This is the frame-side half of a drone arm's folding joint. Datum: joint face on the tube's axis; y toward the hinge, z up.

- Arm tube, 30 ±0.1 mm, arrives from behind and ends 14 mm behind the face.
- Upright hinge pin at y = 20, put in from above: 8 mm thick at the top, 6 mm below. On it turns a tongue, 12 mm wide; with its 12 mm washers it fills z = −12 to 11.6. It swings 140 degrees. Disc springs under the joint pull the pin down with 1.8 kN.
- M6 lock screw along the arm at y = −18, z = −23, reaching 7 mm past the face. It is undone every working day and pulls with up to 790 N.
- Cable bush on the axis, pressed in from behind: 19 mm, 16.5 mm long with its 22 mm collar, which lies in the tube's end, 14 to 17 mm behind the face.
- When folded, the next arm's motor pod rests against this half.

Thrust puts 37 N m on the joint, opening it at the bottom. Wet, dusty. 1,200 a year.

Two ears, a screw lug and a tube socket in exact relation make this a milled piece, in 6061-T6. It is black anodised against the spray.

The ears are 6 mm thick, from 12 to 18 mm above and below the axis, so the tongue fits with 0.4 mm to spare. Their bores are 8 mm above and 6 mm below, to suit the stepped pin. The springs press on the lower ear from outside and the washer from inside, so their 1.8 kN does not bend it. Between the ears the 14 mm flange is notched for the turning tongue, with 3 mm fillets.

The lug reaches 30 mm below the axis to surround the lock screw. Daily use would wear an aluminium thread, so it takes a steel insert in an 8 mm threaded hole.

Behind the flange, a 34 mm sleeve with a 30.2 mm bore holds 42 mm of tube. It is bonded, with two rivet holes on top as a second hold.

The model, in FreeCAD:

```python
"""Fixed fold."""

import math
import FreeCAD as App
import Part
from FreeCAD import Vector

LEAD_IN = 0.5
TUBE_SEAT = 30.2
FLANGE_L, FLANGE_HALF, FLANGE_SIDE, FLANGE_BEVEL = 14, 18, 25, 17  # the side and the bevel lie at the lock
SLEEVE_D = 34
SLEEVE_IN = 56
LINER_D = 19
PIN_S, KNUCKLE_R, EAR_T = 20, 6, 6
PIN_D = 6
PIN_HEAD_D = 8
PIN_LEAD_IN = 0.3
FRICTION_T = 2
EAR_Z = FLANGE_HALF - EAR_T
TONGUE_HALF = EAR_Z - FRICTION_T
NOTCH_L, NOTCH_S, NOTCH_FILLET = 8, 11, 3  # the fillets end outside the hinge's washers
LOCK_LUG_R, LOCK_Z, LOCK_LUG_W = 7, -23, 17
LOCK_S, LOCK_LUG_Z = LOCK_LUG_R - FLANGE_SIDE, LOCK_Z - LOCK_LUG_R
LOCK_NUT_D = 8
INNER_RIVETS = (-32, -44)
RIVET_HOLE = 3.3


def rod(d, at, along, length):
    return Part.makeCylinder(d / 2, length, Vector(*at), Vector(*along))


def cone(d0, d1, at, along, length):
    return Part.makeCone(d0 / 2, d1 / 2, length, Vector(*at), Vector(*along))


def bore(shape, d, at, along, depth, lead_in=0):
    shape = shape.cut(rod(d, at, along, depth))
    if lead_in:
        shape = shape.cut(cone(d + 2 * lead_in, d - 0.2, at, along, lead_in + 0.1))
    return shape


def rounded_face(x, points, radii):
    """Polygon of (y, z) points in the plane at x, with the corners in radii rounded."""
    corners = [Vector(x, y, z) for y, z in points]
    arcs = []
    for i, corner in enumerate(corners):
        r = radii.get(points[i], 0)
        if not r:
            arcs.append((corner, None, corner))
            continue
        a = (corners[i - 1] - corner).normalize()
        b = (corners[(i + 1) % len(corners)] - corner).normalize()
        half_angle = a.getAngle(b) / 2
        trim = r / math.tan(half_angle)
        middle = corner + (a + b).normalize() * (r / math.sin(half_angle) - r)
        arcs.append((corner + a * trim, middle, corner + b * trim))
    edges = []
    for i, (start, middle, end) in enumerate(arcs):
        edges.append(Part.LineSegment(arcs[i - 1][2], start).toShape())
        if middle is not None:
            edges.append(Part.Arc(start, middle, end).toShape())
    return Part.Face(Part.Wire(edges))


def fold_half(way, sleeve, knuckles, rivets):
    """Flange, lug, sleeve and knuckles of one half, from the joint face at x = 0 toward way; knuckles are spans in z."""
    out, ears = PIN_S + KNUCKLE_R, len(knuckles) == 2
    edge = EAR_Z if ears else TONGUE_HALF
    side = lambda s: [(s, edge), (out, edge), (out, FLANGE_HALF)] if ears else [(out, edge), (s, edge), (s, FLANGE_HALF)]
    bevel = [(FLANGE_BEVEL - FLANGE_SIDE, FLANGE_HALF), (-FLANGE_SIDE, FLANGE_HALF - FLANGE_BEVEL)]
    lug = [(-FLANGE_SIDE, LOCK_LUG_Z), (LOCK_LUG_W - FLANGE_SIDE, LOCK_LUG_Z), (LOCK_LUG_W - FLANGE_SIDE - LOCK_LUG_Z - FLANGE_HALF, -FLANGE_HALF)]
    solids = []
    for s, start, end in ((NOTCH_S, 0, NOTCH_L), (FLANGE_HALF, NOTCH_L, FLANGE_L)):  # notched for the other half's knuckle
        points = side(s) + bevel + lug + [(y, -z) for y, z in side(s)[::-1]]
        radii = dict(zip(bevel + lug, (15, 4, LOCK_LUG_R, LOCK_LUG_R, 10)))
        radii[(s, edge)] = radii[(s, -edge)] = NOTCH_FILLET
        flange = rounded_face(way * start, points, radii)
        solids.append(flange.extrude(Vector(way * (end - start), 0, 0)))
    for low, high in knuckles:
        solids.append(rod(2 * KNUCKLE_R, (0, PIN_S, low), (0, 0, 1), high - low))
    solids.append(rod(SLEEVE_D, (way * FLANGE_L, 0, 0), (way, 0, 0), sleeve - FLANGE_L))
    half = solids[0].multiFuse(solids[1:]).removeSplitter()
    half = bore(half, TUBE_SEAT, (way * sleeve, 0, 0), (-way, 0, 0), sleeve - FLANGE_L, LEAD_IN)
    half = bore(half, LINER_D, (way * FLANGE_L, 0, 0), (-way, 0, 0), FLANGE_L)
    for x in rivets:
        half = bore(half, RIVET_HOLE, (x, 0, 0), (0, 0, 1), SLEEVE_D)
    return half


fold = fold_half(-1, SLEEVE_IN, ((-FLANGE_HALF, -EAR_Z), (EAR_Z, FLANGE_HALF)), INNER_RIVETS)
fold = bore(fold, LOCK_NUT_D, (0, LOCK_S, LOCK_Z), (-1, 0, 0), FLANGE_L)
fold = bore(fold, PIN_HEAD_D, (0, PIN_S, FLANGE_HALF), (0, 0, -1), EAR_T, PIN_LEAD_IN)
fold = bore(fold, PIN_D, (0, PIN_S, -FLANGE_HALF), (0, 0, 1), EAR_T)

result = fold.removeSplitter()
Part.show(result)
```
